A fogger is carried by a straight hollow grip that ends free at the front. When the nose points up, the hand slides towards that end; this part stops it and finishes the grip.

- Datum: the grip's end face, on its axis.
- Grip end: 18.3 mm square with rounded corners, growing by 0.6° a side towards the rear.
- In the end's centre is a 3.3 mm hole, 11 mm deep, in PP.
- At least 75 mm of the grip's 90 mm length stays free for the hand.
- At the grip's end the sprayer's body lies 50 mm below the axis.
- Load: the full unit weighs 80 N. At 40° nose-up the hand pushes forward with 80 x sin 40° = 51 N, at worst on one edge.
- No sharp edges or standing screw head.
- Wet hands, disinfectant, 5 to 40 °C.
- Yearly need: 10,000.

The part is a plate with a socket behind it, moulded in PP by a straight pull and parted halfway up the plate's edge.

The plate is 48 mm square, so it stands about 13 mm out from the socket on each side, enough to catch the hand, and clears the body by 26 mm. It is 3 mm thick. With 51 N on the very edge of one side, the stress beside the socket is 51 x 13 / 72 = 9 MPa, which PP carries.

The socket slips 11 mm over the grip with 0.1 to 0.2 mm of play a side. It takes sideways knocks and stops the plate turning, so a single screw is enough, and about 79 mm of grip stays free. Its bore has 1° of draft.

A 4.2 x 13 thread-forming screw passes a 4.5 mm hole and reaches 10 mm into the grip. A rim 3 mm high surrounds its head, so the palm doesn't meet the head's edge.

Rounded corners in the plate's outline alone would miss the need for no sharp edges: the other outer edges would be square, also where the hand pushes. So the socket's four long corners are rounded to 3 mm, which leaves about 1.6 mm of wall there, the plate's front and rear edges to 1 mm, and the outer edges of the socket's mouth and both top edges of the screw's rim to 0.5 mm. The mould parts halfway up the plate's 3 mm edge, because with the parting at its rear face the rear rounding would be an undercut.

CAD program (FreeCAD, mm):

```python
"""Hand stop."""

from math import radians, tan
import FreeCAD as App
import Part
from FreeCAD import Vector

DRAFT = 0.6
REAR = -12.5
CLEAR = 4.5
GRIP = 21
GRIP_END = 118.5
GRIP_TIP = GRIP - 2 * (GRIP_END - REAR) * tan(radians(DRAFT))
STOP_SIDE, STOP_T, SOCKET = 48, 3, 11

ORIGIN = Vector(0, 0, 0)
X_AXIS = Vector(1, 0, 0)
Z_AXIS = Vector(0, 0, 1)


def frustum(z0, x0, y0, z1, x1, y1):
    """Centred block, x0 by y0 at height z0 and x1 by y1 at height z1."""
    wedge = Part.makeWedge(
        -x0 / 2, z0, -y0 / 2, -y1 / 2, -x1 / 2,
        x0 / 2, z1, y0 / 2, y1 / 2, x1 / 2,
    )
    wedge.rotate(ORIGIN, X_AXIS, 90)  # a wedge narrows along Y
    return wedge


def edges_between(shape, low, high):
    """Edges whose centre lies between two heights."""
    return [e for e in shape.Edges if low < e.CenterOfMass.z < high]


plate = Part.makeBox(STOP_SIDE, STOP_SIDE, STOP_T, Vector(-STOP_SIDE / 2, -STOP_SIDE / 2, 0))
plate = plate.makeFillet(10, edges_between(plate, 0.1, STOP_T - 0.1))
plate = plate.makeFillet(
    1, edges_between(plate, -0.1, 0.1) + edges_between(plate, STOP_T - 0.1, STOP_T + 0.1)
)  # the mould parts halfway between these two roundings

socket_top = GRIP_TIP + 4
socket_end = socket_top - 2 * SOCKET * tan(radians(DRAFT))
socket = frustum(-SOCKET, socket_end, socket_end, 0, socket_top, socket_top)
socket = socket.makeFillet(3, edges_between(socket, -SOCKET + 0.1, -0.1))  # the four long corners
socket = socket.makeFillet(0.5, edges_between(socket, -SOCKET - 0.1, -SOCKET + 0.1))

# the corner radius shrinks with the draft, so the corners are quarter cones
mouth = GRIP_TIP + 0.6
flat = mouth - 2 * 1.5
inset = SOCKET * tan(radians(1))
corner = Part.makeCone(1.5, 1.5 - inset, SOCKET, Vector(flat / 2, flat / 2, -SOCKET), Z_AXIS, 90)
corners = []
for angle in (0, 90, 180, 270):
    quarter = corner.copy()
    quarter.rotate(ORIGIN, Z_AXIS, angle)
    corners.append(quarter)
recess = frustum(-SOCKET, flat, mouth, 0, flat, mouth - 2 * inset)
recess = recess.multiFuse(
    [frustum(-SOCKET, mouth, flat, 0, mouth - 2 * inset, flat)] + corners
).removeSplitter()

# rim round the screw head
profile = Part.makePolygon([
    Vector(5, 0, STOP_T),
    Vector(7, 0, STOP_T),
    Vector(6.6, 0, STOP_T + 3),
    Vector(5.2, 0, STOP_T + 3),
    Vector(5, 0, STOP_T),
])
rim = Part.Face(profile).revolve(ORIGIN, Z_AXIS, 360)
rim = rim.makeFillet(0.5, edges_between(rim, STOP_T + 2.9, STOP_T + 3.1))

screw_hole = Part.makeCylinder(CLEAR / 2, STOP_T)

result = plate.fuse(socket).cut(recess).fuse(rim).cut(screw_hole).removeSplitter()
Part.show(result)
```
